Users watch an analyzer's arm at work through its hood. The hood is a 4 mm ABS shell with an opening that runs from its flat top down into its curved front. The datum is the line across the inner face where flat turns to curve.

- The inner face curves at R146, through 85°.
- The opening is 624 mm wide. Its rear edge, bowed at R2000, reaches 294 mm behind the datum; its front edge lies 126 mm ahead, measured level. Rear corners are R45.
- The pane is fixed from inside, and lies flush against the shell.
- The inner face is free for 50 mm beyond each side of the opening.
- Moving parts pass 9.5 mm from the shell's inner face.
- The hood is lifted by hand, so weight counts.
- Wiped with water; 200 a year.

The surface curves one way only, so flat sheet can follow it. I laser-cut 3 mm acrylic and bend it hot over a form, without a mould. Its outer radius of 146 mm matches the shell's inside. The pane leaves 6.5 mm to the nearest moving part and weighs about 1.1 kg.

It is bonded behind the opening. At the sides and rear it laps the shell by 14 mm, which makes it 652 mm wide, bows its rear edge at R2014 and rounds its rear corners at R59, so the lap stays even.

At the front the pane runs 68° round the curve. The opening's edge meets the inner face at asin(126/146) = 60°, so the lap there is about 21 mm. The bond is longest where the bent sheet would try to spring back. The front edge is straight, with square corners, because it lies out of sight behind the shell.

The part in FreeCAD (millimetres):

```python
"""Window."""

import FreeCAD as App
import Part
from FreeCAD import Vector

WALL = 4
HOOD_R = 150
HOOD_FLAT = 410
WINDOW_W = 624
WINDOW_REAR = 116
WINDOW_R = 45
WINDOW_BOW_R = 2000
PANE_T = 3
PANE_LAP = 14
PANE_ARC = 68


def window_outline(front, rear, grow=0):
    """From y = front to a rear edge that is bowed toward the hinge, and reaches rear in the middle."""
    w, r = WINDOW_W / 2 + grow, WINDOW_BOW_R + grow
    corner_r = WINDOW_R + grow
    bow_centre = Vector(0, rear + grow - r, 0)

    # Right rear corner: its arc touches the side and the bow
    rise = ((r - corner_r) ** 2 - (w - corner_r) ** 2) ** 0.5
    centre = bow_centre + Vector(w - corner_r, rise, 0)
    toward_bow = (centre - bow_centre).normalize()
    toward_middle = (toward_bow + Vector(1, 0, 0)).normalize()
    side = centre + Vector(corner_r, 0, 0)
    middle = centre + toward_middle * corner_r
    bow = centre + toward_bow * corner_r

    def opposite(p):
        return Vector(-p.x, p.y, p.z)

    front_right = Vector(w, front, 0)
    edges = [
        Part.LineSegment(opposite(front_right), front_right).toShape(),
        Part.LineSegment(front_right, side).toShape(),
        Part.Arc(side, middle, bow).toShape(),
        Part.Arc(bow, Vector(0, rear + grow, 0), opposite(bow)).toShape(),
        Part.Arc(opposite(bow), opposite(middle), opposite(side)).toShape(),
        Part.LineSegment(opposite(side), opposite(front_right)).toShape(),
    ]
    return Part.Face(Part.Wire(edges))


def draped(t, r, grow, arc):
    """Sheet that follows the hood's top and front, from its outer face z = 0 at the start of the curve; grow widens the window's outline."""
    w = WINDOW_W / 2 + grow
    top = window_outline(0, HOOD_FLAT - WINDOW_REAR, grow).extrude(Vector(0, 0, -t))
    section = Part.Face(Part.makePolygon([
        Vector(-w, 0, 0),
        Vector(w, 0, 0),
        Vector(w, 0, -t),
        Vector(-w, 0, -t),
        Vector(-w, 0, 0),
    ]))
    bend = section.revolve(Vector(0, 0, -r), Vector(1, 0, 0), arc)
    return top.fuse(bend).removeSplitter()


pane = draped(PANE_T, HOOD_R - WALL, PANE_LAP, PANE_ARC)

result = pane
Part.show(result)
```
